- Lower half of a two-blade lift propeller's hub; a separate cap plate closes it from above.
- Sits on a motor boss of 42 diameter, with a 10 mm centring stub and four M4 threads on a 32 circle. Long screws come down through cap and yoke.
- Each blade has a flat root 10 thick, rounded at 15 radius about its 8 mm shoulder bolt, with a 0.5 mm washer on each face. The bolts stand 36 either side of the axis, and the blades must swing on them.
- Worst case, 5,150 rpm: for each blade this half takes about 4.3 kN outward and 53 N m of upward bending. Drive torque is 23 N m at peak.
- Outdoors, in rain and dust.
- 240 a year.

The bending from lift is the hard load, and it peaks where the blade bolt pierces the arm. There the section is 28 - 8 = 20 mm wide; with a 7.9 mm floor, 53 N m gives 255 MPa, and the outward pull adds 4,300 / 158 = 27. That is at the yield of 6061, so I choose 7075-T6, good for about 500.

The arm is 100 x 28 mm with round ends, and swells to 46 mm over the motor's boss. On it stands a round block 11.1 mm high, so that the cap clamps on the block and not on the blades. The blade's root plus two washers is 11 mm, so the block leaves 0.1 of play; at 11 it would leave none, and a root a few hundredths over size would be pinched and couldn't swing freely. Floor and block together make the yoke 19 high, to suit the bolts' shoulders. The block is 41 mm across: 36 - 20.5 - 15 leaves 0.5 mm for the blade's round root to swing past.

It is milled from bar in two set-ups, which gives block and floor in one piece. The bore is 10.05 mm for the stub, the screw holes are 4.5, and the two bolt holes 8. It is tumbled and painted black.

CAD program (OpenSCAD, mm):

```openscad
// Propeller yoke.

$fn = 96;

BLADE_BOLT = 36;
HUB_CIRCLE = 32;
HUB_FLOOR = 7.9;
BLADE_ROOT = 10;
BLADE_PIN = 8;
BLADE_WASHER = 0.5;
BLADE_PLAY = 0.1;  // the cap clamps on the block, and the blades swing free
HUB_GAP = BLADE_ROOT + 2 * BLADE_WASHER + BLADE_PLAY;

module hub_outline() {
    offset(r = -8) offset(delta = 8) {
        hull()
            for (s = [-1, 1])
                translate([s * BLADE_BOLT, 0]) circle(14);
        circle(23);
    }
}

HUB_BLOCK = 41;

module yoke() {
    difference() {
        union() {
            linear_extrude(HUB_FLOOR) hub_outline();
            cylinder(d = HUB_BLOCK, h = HUB_FLOOR + HUB_GAP);
        }
        cylinder(r = 5.025, h = 40, center = true);
        for (k = [0:3])
            rotate([0, 0, 45 + 90 * k])
                translate([HUB_CIRCLE / 2, 0, 0])
                    cylinder(r = 2.25, h = 40, center = true);
        for (s = [-1, 1])
            translate([s * BLADE_BOLT, 0, 0])
                cylinder(d = BLADE_PIN, h = 40, center = true);
    }
}

yoke();
```
